A motor hangs below a robot's turret with its encoder end downward, where fixtures and hands can strike it. This part shields that end and one side.

- Datum: the motor's axis on the turret's machined face, z away from the face.
- The motor is 130 mm square over its flange and 265 mm long. Its encoder, the last 42 mm, is 108 mm round.
- The turret has two M6 threads at x −87, y −42 and −17.
- Cables leave the motor on the +y side and must stay free.
- A blow counts as 300 N on the free end, pushing towards the turret. The encoder must not be touched.
- The turret swings at up to 195 deg/s.
- Yearly need: 60.

The shield needs to reach round only one side and the end, so a single bent strip will do. It is laser cut from S235, 60 mm wide at the foot and 110 mm at the encoder. A foot takes the two screws, the strip rises 280 mm beside the motor, and a 130 mm lip folds over the encoder. Its narrow part lies towards −y, and the cable side stays open.

The encoder sets the size of the lip. A plain 60 mm strip with a 110 mm lip would leave nearly half of the encoder's end bare: it would cover only y −52 to +8, and stop at x 37 where the encoder reaches 54. Its upright would likewise leave the encoder's side bare from y +8 to +54. So the lip reaches x 57, and both the lip and the upright from z 220 on are 110 mm wide, from y −55 to +55. In y that is still within the motor's outline, so the cables stay free.

Stiffness sets the thickness. With 6 mm sheet there is 9 mm of air between lip and encoder. A 300 N blow at the lip's tip puts 38 N m into the strip, which bends it so that the tip moves some 6 mm; the stress where it is 60 mm wide is 38,000 / 360 = 106 MPa. In 4 mm sheet the tip would move some 20 mm and hit the encoder. The blow also leans the upright's top some 6 mm towards the motor, but the encoder stands 13 mm off there.

The upright stands 2 mm off the motor's flange, so the guard can be fitted and removed with the motor in place. The screw holes' edges lie less than 5 mm from the bend, which would pull them out of round, so they are drilled after bending, from the foot's underside, where the upright is out of the drill's way. Powder coating protects it.

The part in CadQuery (millimetres):

```python
"""Motor guard. The origin lies on the upright's outer face, at x -73, y -22, z 140 from the brief's datum; x, y and z here run along the datum's y, z and x."""

import cadquery as cq

CLEARANCE = {3: 3.4, 4: 4.5, 5: 5.5, 6: 6.6, 8: 9, 10: 11, 12: 13.5, 16: 17.5, 20: 22}

GUARD_TOP = (-33, 77, 80)  # the upright's wide part beside the encoder: its two sides in x, and where it begins in y
THICK = 6
WIDTH, LENGTH = 60, 280
TOP_HEIGHT, FOOT_HEIGHT = 130, 30
GUARD_SCREWS = [(-20, -14), (5, -14)]  # x, z

x0, x1, y0 = GUARD_TOP
end = LENGTH / 2
bend = 2 * THICK  # The inner bend radius is one thickness.

# The wide part, with the flange bent upward
top = (
    cq.Workplane("YZ", origin=(x0, 0, 0))
    .moveTo(y0, 0)
    .lineTo(end - bend, 0)
    .tangentArcPoint((end, bend), relative=False)
    .lineTo(end, TOP_HEIGHT)
    .lineTo(end - THICK, TOP_HEIGHT)
    .lineTo(end - THICK, bend)
    .tangentArcPoint((end - bend, THICK), relative=False)
    .lineTo(y0, THICK)
    .close()
    .extrude(x1 - x0)
)

# The narrow part, with the flange bent downward
upright = (
    cq.Workplane("YZ", origin=(-WIDTH / 2, 0, 0))
    .moveTo(y0, THICK)
    .lineTo(-end + bend, THICK)
    .tangentArcPoint((-end, THICK - bend), relative=False)
    .lineTo(-end, THICK - FOOT_HEIGHT)
    .lineTo(-end + THICK, THICK - FOOT_HEIGHT)
    .lineTo(-end + THICK, THICK - bend)
    .tangentArcPoint((-end + bend, 0), relative=False)
    .lineTo(y0, 0)
    .close()
    .extrude(WIDTH)
)

screw_holes = (
    cq.Workplane("XZ", origin=(0, -end, 0))
    .pushPoints(GUARD_SCREWS)
    .circle(CLEARANCE[6] / 2)
    .extrude(-THICK)
)

result = upright.union(top).cut(screw_holes)  # drilled after bending
```
